The rear eye joins an actuator's thrust bearing to the customer's pin. Distances run forward from the pin's centre.

- Pin: half-inch, in a fork 30 mm wide; its cheeks reach 12 mm forward.
- Cover, outdoors and hosed: a 27.05 mm bore from 21 to 25 mm, sealed by an O-ring of 1.5 mm cord. At 25 mm is the seat, 2.2 mm deep, between two pads 37.2 mm apart along the pin, which must clock the eye. An M27x1.5 nut, 7 mm long, clamps from outside and must pass over the eye.
- Bearing: 42 mm outside, 13 mm wide, rear face at 34 mm; only its outer ring may touch.
- Clamp ring: face at 40.7 mm, six M4 threads on a 50 mm circle, pulling the bearing home.
- The screw's tail and its 19 mm hexagon nut spin from 27 to 34 mm.

The cover leaves 59 mm across inside. Load: 14 kN, push or pull. 6,000 a year.

All the thrust passes through here, so it is C45 steel, turned from a slug, with flats and bolt holes milled and the pin hole drilled across. Zinc protects it outdoors.

The eye is a 24 mm round, which lets the M27 nut pass over it and enters the fork with room. Beside the 12.8 mm pin hole 160 mm² remains, so 14 kN gives 87 MPa. Past the hole there is 8.1 mm of steel. The thread starts at 14 mm, clear of the fork.

A groove of 24.5 mm squeezes the O-ring about 15 per cent. The boss on the cover's seat has flats 37 mm apart, which leave 0.2 mm of play and keep the pin square to the housing.

Inside the cover it opens into a cup of 58 mm. The bearing enters 6.5 mm, half its width, which leaves 0.2 mm to the clamp ring, so the screws really clamp the bearing. Its seat has a 35 mm opening that clears the inner ring, and a 23 mm hollow clears the spinning nut's 21.9 mm corners.

CAD program (CadQuery, mm):

```python
"""Rear eye."""

from math import cos, dist, hypot, radians, sin
import cadquery as cq


def polar(radius, angle, centre=(0, 0)):
    return (centre[0] + radius * cos(radians(angle)), centre[1] + radius * sin(radians(angle)))


PIN_HOLE = 12.8
PIN_SINK = 0.6
REAR_PIN_Z = -59
CLEARANCE = {3: 3.4, 4: 4.5, 5: 5.5}
BACK_Z = -38
EYE_SEAT_Z = BACK_Z + 4
BEARING_D = 42
BEARING_W = 13
BEARING_Z = -25
CARRIER_D, CARRIER_LIP_D, CARRIER_BOLTS, CARRIER_BOLT_R = 58, 35, 6, 25
CARRIER_SCREWS = [polar(CARRIER_BOLT_R, 30 + k * 360 / CARRIER_BOLTS) for k in range(CARRIER_BOLTS)]
CUP_L = BEARING_W / 2
REAR_EYE_D = 24
REAR_EYE_END = 14.5
EYE_NUT_L = 7
EYE_THREAD = 27
EYE_GROOVE = (24.5, 2.4)
EYE_BOSS_D, EYE_BOSS_L, EYE_FLATS, EYE_HOLLOW = 41, 2.7, 37, (23, 7.5)


def broken(points):
    """A turned outline of (diameter, z) or (diameter, z, chamfer), with its chamfers drawn in."""
    out = []
    for k, (d, z, *edge) in enumerate(points):
        if not edge:
            out.append((d, z))
            continue
        for near in (points[k - 1], points[k + 1]):
            run = hypot((near[0] - d) / 2, near[1] - z)
            out.append((d + (near[0] - d) * edge[0] / run, z + (near[1] - z) * edge[0] / run))
    return out


def half_section(outside, inside=()):
    """Half the section of a round piece; both outlines run toward +z."""
    points = []
    for d, z in broken(outside) + broken(list(inside))[::-1]:
        if not points or dist(points[-1], (d / 2, z)) > 1e-6:
            points.append((d / 2, z))
    return cq.Workplane("XZ").polyline(points).close()


def rear_eye_outlines():
    """z = 0 on the pin."""
    # thread, seal groove and bearing cup
    nut, seat, bearing, end = (z - REAR_PIN_Z for z in (BACK_Z - EYE_NUT_L, EYE_SEAT_Z, BEARING_Z, BEARING_Z + CUP_L))
    groove = nut + EYE_NUT_L
    outside = [(0, -REAR_EYE_END), (REAR_EYE_D, -REAR_EYE_END, 0.8), (REAR_EYE_D, nut), (EYE_THREAD - 2, nut), (EYE_THREAD, nut + 1), (EYE_THREAD, groove),
               (EYE_GROOVE[0], groove), (EYE_GROOVE[0], groove + EYE_GROOVE[1]), (EYE_THREAD, groove + EYE_GROOVE[1]), (EYE_THREAD, seat),
               (EYE_BOSS_D, seat, 0.4), (EYE_BOSS_D, seat + EYE_BOSS_L), (CARRIER_D, seat + EYE_BOSS_L, 0.5), (CARRIER_D, end, 0.3), (BEARING_D + 1, end)]
    inside = [(0, bearing - EYE_HOLLOW[1]), (EYE_HOLLOW[0], bearing - EYE_HOLLOW[1]), (EYE_HOLLOW[0], bearing - 1), (CARRIER_LIP_D, bearing - 1), (CARRIER_LIP_D, bearing),
              (BEARING_D, bearing), (BEARING_D, end - 0.5), (BEARING_D + 1, end)]
    return outside, inside


def pin_hole(d):
    """The cross hole of an eye, countersunk at both mouths."""
    reach, sunk = d / 2, PIN_SINK
    return (
        half_section([(0, -reach), (PIN_HOLE + 2 * sunk, -reach), (PIN_HOLE, sunk - reach), (PIN_HOLE, reach - sunk), (PIN_HOLE + 2 * sunk, reach), (0, reach)])
        .revolve(360, (0, 0, 0), (0, 1, 0))
        .rotate((0, 0, 0), (0, 1, 0), 90)
    )


seat = EYE_SEAT_Z - REAR_PIN_Z
flats = (
    cq.Workplane("XY", origin=(0, 0, seat))
    .pushPoints([(side * (EYE_FLATS + EYE_BOSS_D) / 2, 0) for side in (1, -1)])
    .rect(EYE_BOSS_D, EYE_BOSS_D)
    .extrude(EYE_BOSS_L)
)
screws = (
    cq.Workplane("XY", origin=(0, 0, seat + EYE_BOSS_L))
    .pushPoints(CARRIER_SCREWS)
    .circle(CLEARANCE[4] / 2)
    .extrude(BEARING_W)
)
eye = (
    half_section(*rear_eye_outlines())
    .revolve(360, (0, 0, 0), (0, 1, 0))
    .cut(pin_hole(REAR_EYE_D))
    .cut(flats)
    .cut(screws)
)

result = eye
```
